Three stacked circuit boards, under 80 g together, must come out of a drone's fuselage as one unit, and this tray carries them through pull-ups of 4 g. Measured forward from the aircraft's datum and sideways from its centre line, the stack hangs on four M3 screws on a 30.5 mm square centred at x 72, and two M3 nuts in the deck below wait at x 107, 27 mm to each side. A former between x 53.5 and 56.5 holds down the rear edge: its slot is 62.6 mm wide and 2.2 mm high, under two ledges that reach 6 mm in from the sides, and the tray must slide forward out of it by hand; 3,000 a year.

The load is small, 0.08 × 39 = 3.1 N, so what matters is a flat, stiff sheet that two screws release. I laser-cut it from 2 mm plywood, which leaves 0.2 mm of height in the former's slot.

The tray is 62 mm wide, with 0.3 mm of play at each side, and runs from x 49 to 112. Its rear edge thus lies under both ledges by 5.7 mm from each side and reaches right through the former. Sliding it 9 mm forward brings that edge to x 58, clear of the former, and the unit can be lifted off the deck and drawn on to the hatch.

All six holes are 3.2 mm, for M3. The two front ones sit in ears 8 mm wide, between which the edge is cut back by 9 mm. A 20 × 46 mm window between the stack screws takes out wood that carries nothing, and leaves 3.6 mm beside each hole.

The model, in FreeCAD:

```python
"""Board tray."""

import FreeCAD as App
import Part
from FreeCAD import Vector

PLY = 2
FRONT_FORMER_X = 55
STACK_X = 72
BOARD_HOLES = 30.5
TRAY_SCREW = (107, 27)
BOARD_HOLE = 3.2


def plate(points, radius):
    """A polygon one ply thick, its corners rounded."""
    corners = [Vector(x, y, 0) for x, y in points]
    wire = Part.makePolygon([*corners, corners[0]])
    solid = Part.Face(wire).extrude(Vector(0, 0, PLY))
    upright = [e for e in solid.Edges if e.BoundBox.ZLength > PLY / 2]
    return solid.makeFillet(radius, upright)


def two_sided(points):
    """A half outline of (along, across) closed by its mirror image."""
    return [*points, *((a, -b) for a, b in reversed(points))]


TRAY_HALF = 31
BOARD_TRAY = two_sided([(FRONT_FORMER_X - 6, TRAY_HALF), (TRAY_SCREW[0] + 5, TRAY_HALF), (TRAY_SCREW[0] + 5, 23), (TRAY_SCREW[0] - 4, 23)])


def board_holes():
    half = BOARD_HOLES / 2
    return two_sided([(STACK_X - half, half), (STACK_X + half, half)])


def tray_holes():
    return two_sided([TRAY_SCREW])


window = plate(two_sided([(STACK_X - 10, 23), (STACK_X + 10, 23)]), 6)
holes = [Part.makeCylinder(BOARD_HOLE / 2, PLY, Vector(x, y, 0)) for x, y in board_holes() + tray_holes()]

tray = plate(BOARD_TRAY, 2).cut([window, *holes])

result = tray
Part.show(result)
```
